A carousel needs one of the two parallel beams that carry a show figure at each end and a control rack over the middle. One is needed a year. Measured from the beam's middle, it lies on a hub plate that reaches 175 mm each way and has M5 threads at ±120 and ±160 mm. On top stand two rack uprights with M5 threads in their feet at ±180 and ±200 mm, and figure posts, 20 mm square, with M5 threads at ±430 and ±520 mm. Hub and feet are 20 mm apart in height, and cross arms butt against the beam's side, so it may be 20 mm wide. Each end, at 530 mm, takes 200 N down, besides 50 N of figure at 475 mm. Brackets, a plate and cable ties are added along it wherever fitters choose, indoors.

The fitters' free choice of places calls for slots along all four sides, so I take 20 x 20 slotted 6063-T6 profile, sawn to 1,060 mm. It weighs about 0.5 kg; a solid bar would weigh 1.1 kg.

The weakest section is the screw hole at 180 mm, just outside the hub. There the moment is 200 x 0.35 + 50 x 0.295 = 85 N m. Over about 650 mm³ that is 130 MPa, against a yield near 170 MPa.

Twelve cross holes, 5.5 mm, match the neighbours' threads. The four for the hub are counterbored from above, the eight for uprights and posts from below. Each counterbore is 9 mm across and 6 mm deep, so the head passes the slot's lips and bears on its floor, with 14 mm of bar under it. No head stands proud where a foot or the hub must lie flat.

CAD program (build123d, mm):

```python
"""Rack beam. It is drawn along z from one end, so its middle is at z = 530; its +x face is the top."""

import math
from build123d import *

X = Vector(1, 0, 0)
Y = Vector(0, 1, 0)
Z = Vector(0, 0, 1)
DOWN = (Align.CENTER, Align.CENTER, Align.MAX)
BAR, HALF = 20, 10
SLOT, LIP, SLOT_DEPTH, CAVITY, WEB, CORE_HOLE = 6, 1.6, 6, 11, 1.7, 4.2
BAR_EDGE = 1
SEAT, GRIP = HALF - SLOT_DEPTH, BAR - SLOT_DEPTH  # from a bar's axis to the floor of its slot, where a screw head bears; and the metal under that head
M5 = 5
M5_CLEAR = 5.5
M5_SINK = 9
TAP_DEPTH = 14
M3 = 3
M3_CLEAR = 3.4
DECK_Z = 510  # top of the outriggers
HUB_BOLTS = (85, 140)
BEAM_BOLTS = (120, 160)
RINGS = {  # bolted crossed roller rings: bore, outside, width, roller circle, inner and outer bolt circle, holes, thread, its clearance hole, counterbore and its depth
    "Turntable": (55, 120, 15, 85, 65, 105, 8, M5, M5_CLEAR, 9.5, 5.4), "Waist": (20, 70, 12, 41.5, 28, 57, 6, M3, M3_CLEAR, 6.5, 3.3)}
GAUGE = 55  # from the middle of an outrigger to the axis of each bar
REACH_X, REACH_Y = 530, 555
DEPTH = 110
FRONT = HALF
BACK = DEPTH - HALF
WAIST_Z, SHOULDER_Z = 710, 955
WAIST_RAIL_Z, TOP_Z = WAIST_Z - HALF, SHOULDER_Z - HALF
SIDE_RAIL_Z = WAIST_RAIL_Z - HALF
SPINE_X, LOWER_Z, SHOULDER_X = 25, 880, 180
END_RAIL_X = SHOULDER_X - HALF
PLATE_T = 6
WAIST_RING_D, _, WAIST_RING_B, _, WAIST_INNER_PCD, WAIST_OUTER_PCD, WAIST_HOLES, *_, WAIST_RING_SINK = RINGS["Waist"]
WAIST_HUB_T = 3
WAIST_HUB_Z = WAIST_Z + PLATE_T + WAIST_RING_B
FLOOR_Z = WAIST_HUB_Z + WAIST_HUB_T + PLATE_T  # the torso stands here
RACK_X, RACK_TOP, UPRIGHT_W, LOW_CROSSBAR_Z, POST_TOP = 210, 1390, 40, 825, 890
RACK_IN, POST_X = RACK_X - UPRIGHT_W, RACK_X - HALF
CLEVISES = {"Small clevis": (16, 20, 24, 6.5), "Large clevis": (20, 26, 25, 9)}  # bore of its cylinder, width, pin height, lug radius
FORK_L = 45
ELBOW_TRAVEL = 92
ELBOW_LEVER, SPREAD_LEVER, SPREAD_LEVER_ANGLE = 20, 32, 30
KNUCKLES = {  # stem, lever, its angle from the stem toward the back, screw
    "Elbow knuckle": (24, ELBOW_LEVER, 180 - ELBOW_TRAVEL / 2, "Frame screw"),
    "Shoulder knuckle": (40, SPREAD_LEVER, SPREAD_LEVER_ANGLE, "Screw M5x40")}
ELBOW_REACH, SPREAD_REACH = 160, 161  # from a hinge back to the pin of its cylinder
ARM_HUB_STEM = 25
LUG_L = 34
RINGS["Neck"] = RINGS["Waist"]  # the head's spigot stands on a ring like the waist's, and the motor only turns it
SHOULDER_PLATE_BOLTS = (46, 72)
UPPER_ARM = 200
BROAD_HINGE_X = SPINE_X + HALF + CLEVISES["Small clevis"][2] + SPREAD_REACH
BROAD_RAIL_X = BROAD_HINGE_X - FORK_L
BROAD_END_RAIL_X = BROAD_RAIL_X - BAR
LADDER = 212
LADDER_TIE_Z = 66
CHEST_BAR_BOTTOM = 725
CHEST_BAR_FIX = (765, 850)
BOX_X, BOX_DEPTH, BOX_BOTTOM, STAGGER = 140, 230, 775, 6  # STAGGER lets the screws of a corner pass each other
BOX_FLOOR_Z = BOX_BOTTOM + HALF
MULLION_X = 62
BOX_UPPER_ARM = 185
BOX_FOREARM = 190
SPLICE_GAP = 4
SPLICE_HOLES = (18, 46)
TALL_MID_Z = 825
TALL_HANGER_X = 26
TALL_STUB = 125
TALL_UPPER_ARM = 220
TALL_FOREARM = 135


def cut_bar(start, end, tapped="", *holes):
    """A length of profile between two coordinates, tapped M5 at its "start", "end" or "both".
    Each hole is (coordinate, face): the face is counterbored for the screw's head; "X" and "Y" are plain through holes."""
    way = math.copysign(1, end - start)
    return dict(length=abs(end - start), tapped=[e for e in ("start", "end") if tapped in (e, "both")], holes=[((at - start) * way, face) for at, face in holes])


def both(*places, face="+X"):
    return [(s * at, face) for at in places for s in (-1, 1)]


INSIDE, BOX_INSIDE = GAUGE - HALF, BOX_X - HALF
STEM = {name: row[0] for name, row in KNUCKLES.items()}
MAIN_HOLES = both(*BEAM_BOLTS) + both(REACH_X - FRONT, REACH_X - BACK, POST_X, face="-X")
BARS = {
    # outriggers and rack
    "Rack beam": cut_bar(-REACH_X, REACH_X, "", *MAIN_HOLES, *both(RACK_IN + HALF, face="-X")),
    "Post beam": cut_bar(-REACH_X, REACH_X, "", *MAIN_HOLES),
    "Outrigger": cut_bar(GAUGE + HALF, REACH_Y, "", *((y, "+X") for y in HUB_BOLTS), (REACH_Y - FRONT, "-X"), (REACH_Y - BACK, "-X")),
    "Left upright": cut_bar(DECK_Z, RACK_TOP, "start", (RACK_TOP - HALF, "+X"), (LOW_CROSSBAR_Z, "+X"), (POST_TOP - HALF, "-Y")) | dict(double=True),
    "Right upright": cut_bar(DECK_Z, RACK_TOP, "start", (RACK_TOP - HALF, "+X"), (LOW_CROSSBAR_Z, "+X"), (POST_TOP - HALF, "+Y")) | dict(double=True),
    "Rack crossbar": cut_bar(-RACK_IN, RACK_IN, "both"),
    "Rack post": cut_bar(DECK_Z, POST_TOP, "start", (POST_TOP - HALF, "+X")),
    "Cross rail": cut_bar(-INSIDE, INSIDE, "both"),
    # pedestals
    "Left pedestal post": cut_bar(DECK_Z, WAIST_Z, "start", (WAIST_RAIL_Z, "+X"), (SIDE_RAIL_Z, "-Y")),
    "Right pedestal post": cut_bar(DECK_Z, WAIST_Z, "start", (WAIST_RAIL_Z, "+X"), (SIDE_RAIL_Z, "+Y")),
    "Side rail": cut_bar(BAR, DEPTH - BAR, "both"),
    "Single cylinder rail": cut_bar(-GAUGE - HALF, GAUGE + HALF, "", *both(GAUGE), (0, "+X")),
    # slim and broad torsos
    "Spine post": cut_bar(FLOOR_Z, TOP_Z - HALF, "both", (LOWER_Z, "+X")),
    "Clevis spine post": cut_bar(FLOOR_Z, TOP_Z - HALF, "both", (LOWER_Z, "+X"), (TOP_Z - SPREAD_LEVER, "+X")),
    "Lower shoulder rail": cut_bar(SPINE_X + HALF, SHOULDER_X, "start", (END_RAIL_X, "+X")),
    "Slim shoulder rail": cut_bar(SPINE_X - HALF, SHOULDER_X, "", (SPINE_X, "Y"), (END_RAIL_X, "+X")),
    "Motor rail": cut_bar(BAR, DEPTH - BAR, "both", *((y, "+X") for y in SHOULDER_PLATE_BOLTS)),
    "Broad shoulder rail": cut_bar(SPINE_X - HALF, BROAD_RAIL_X, "end", (SPINE_X, "Y"), (BROAD_END_RAIL_X, "+X")),
    "Chest bar": cut_bar(CHEST_BAR_BOTTOM, SHOULDER_Z, "", *((z, "+X") for z in CHEST_BAR_FIX)),
    # arms, measured from the joint above
    "Slim upper arm": cut_bar(ARM_HUB_STEM, UPPER_ARM - LUG_L, "both"),
    "Inner ladder bar": cut_bar(STEM["Shoulder knuckle"], LADDER, "both", (LADDER_TIE_Z, "X")),
    "Outer ladder bar": cut_bar(0, LADDER, "end", (LADDER_TIE_Z, "+X")),
    # box figure
    "Front waist post": cut_bar(FLOOR_Z, BOX_BOTTOM, "both"),
    "Rear waist post": cut_bar(FLOOR_Z, BOX_BOTTOM + STAGGER, "both"),
    "Box post": cut_bar(BOX_BOTTOM, SHOULDER_Z, "", (BOX_FLOOR_Z, "+X"), (TOP_Z, "+X"), (BOX_FLOOR_Z + STAGGER, "+Y"), (TOP_Z - STAGGER, "+Y")),
    "Box front floor rail": cut_bar(-BOX_INSIDE, BOX_INSIDE, "both", *both(SPINE_X), *both(MULLION_X, face="-X")),
    "Box wall rail": cut_bar(-BOX_INSIDE, BOX_INSIDE, "both", *both(MULLION_X)),
    "Box roof rail": cut_bar(-BOX_INSIDE, BOX_INSIDE, "both"),
    "Box middle rail": cut_bar(-BOX_INSIDE, BOX_INSIDE, "both", *both(SPINE_X)),
    "Box side rail": cut_bar(BAR, BOX_DEPTH - BAR, "both", (BACK, "+X")),
    "Mullion": cut_bar(BOX_BOTTOM + BAR, SHOULDER_Z - BAR, "both"),
    "Box upper arm": cut_bar(ARM_HUB_STEM, BOX_UPPER_ARM - SPLICE_GAP, "start", *((BOX_UPPER_ARM - at, "+X") for at in SPLICE_HOLES)),
    "Box forearm": cut_bar(SPLICE_GAP, BOX_FOREARM, "", *((at, "+X") for at in SPLICE_HOLES)),
    # tall figure
    "Left tall post": cut_bar(DECK_Z, SHOULDER_Z, "start", (TOP_Z, "+X"), (TALL_MID_Z, "+X"), (TOP_Z - HALF, "-Y"), (SIDE_RAIL_Z, "-Y")),
    "Right tall post": cut_bar(DECK_Z, SHOULDER_Z, "start", (TOP_Z, "+X"), (TALL_MID_Z, "+X"), (TOP_Z - HALF, "+Y"), (SIDE_RAIL_Z, "+Y")),
    "Tall hanger rail": cut_bar(-INSIDE, INSIDE, "both", *both(TALL_HANGER_X)),
    "Tall upper arm": cut_bar(ARM_HUB_STEM, TALL_UPPER_ARM - FORK_L, "both", (TALL_UPPER_ARM - ELBOW_REACH, "+X")),
    "Tall forearm": cut_bar(STEM["Elbow knuckle"], TALL_FOREARM, "both"),
    "Tall arm stub": cut_bar(ARM_HUB_STEM, TALL_STUB, "start")}


def seat(at, way, across=None):
    """A place whose z runs along way."""
    return (Plane(origin=at, z_dir=way) if across is None else Plane(origin=at, x_dir=across, z_dir=way)).location


def drill_all(places, diameter, depth):
    """Inside a BuildPart: a pattern of flat-ended holes. Each place is the point where a hole enters and the way that points out of the bar there."""
    if places:
        with Locations([seat(at, way) for at, way in places]):
            Cylinder(diameter / 2, depth, align=DOWN, mode=Mode.SUBTRACT)


def profile_outline(width=BAR):
    """The corners of the slotted profile, anticlockwise."""
    slope = WEB / math.sqrt(2)
    half_slot = [(SLOT / 2, 0), (SLOT / 2, LIP), (CAVITY / 2, LIP), (CAVITY / 2, HALF - CAVITY / 2 - slope), (SEAT - slope, SLOT_DEPTH)]
    slot = [(-u, depth) for u, depth in half_slot] + half_slot[::-1]
    points = []
    for quarter, (reach, span) in enumerate([(width, BAR), (BAR, width)] * 2):
        side = [(reach / 2 - depth, middle + u) for middle in profile_cores(span) for u, depth in slot] + [(reach / 2, span / 2)]
        for _ in range(quarter):
            side = [(-y, x) for x, y in side]
        points += [(round(x, 3), round(y, 3)) for x, y in side]
    return points


def profile_cores(width):
    return [k * BAR + HALF - width / 2 for k in range(width // BAR)]


def profile_void():
    """The room between the two cores of the double profile."""
    slope, roof = WEB / math.sqrt(2), HALF - LIP
    quarter = [(HALF - SEAT, SEAT - slope), (HALF - CAVITY / 2 - 2 * slope, CAVITY / 2 + slope), (HALF - CAVITY / 2 - 2 * slope, roof)]
    top = quarter + [(-x, y) for x, y in quarter[::-1]]
    return [(round(x, 3), round(y, 3)) for x, y in top + [(-x, -y) for x, y in top]]


def bar_width(name):
    return UPRIGHT_W if BARS[name].get("double") else BAR


def bar_holes(name):
    """Each cross hole of a bar: its mouth, the way that this faces, the metal that it passes and the depth of its counterbore."""
    width = bar_width(name)
    holes = []
    for z, face in BARS[name]["holes"]:
        way = {"X": X, "Y": Y}[face[-1]] * (-1 if face[0] == "-" else 1)
        through = width if face[-1] == "X" else BAR
        holes.append((Vector(0 if face[-1] == "X" else width / 2 - HALF, 0, z) + way * through / 2, way, through, through - GRIP if len(face) > 1 else 0))
    return holes


def bar_threads(name):
    width = bar_width(name)
    return [(Vector(x, 0, 0), -Z) if end == "start" else (Vector(x, 0, BARS[name]["length"]), Z) for end in BARS[name]["tapped"] for x in profile_cores(width)]


def profile_section(width):
    with BuildSketch() as section:
        Polygon(*profile_outline(width), align=None)
        fillet(section.vertices().group_by(lambda v: round(abs(v.X) + abs(v.Y), 3))[-1], BAR_EDGE)
        with Locations([(x, 0) for x in profile_cores(width)]):
            Circle(CORE_HOLE / 2, mode=Mode.SUBTRACT)
        if width > BAR:
            Polygon(*profile_void(), align=None, mode=Mode.SUBTRACT)
    return section.sketch


name = "Rack beam"

width = bar_width(name)
with BuildPart() as bar:
    extrude(profile_section(width), amount=BARS[name]["length"])
    drill_all(bar_threads(name), M5, TAP_DEPTH)
    drill_all([(at, way) for at, way, _, _ in bar_holes(name)], M5_CLEAR, width)
    for depth in {hole[3] for hole in bar_holes(name)} - {0}:
        drill_all([(at, way) for at, way, _, sunk in bar_holes(name) if sunk == depth], M5_SINK, depth)

result = bar.part
```
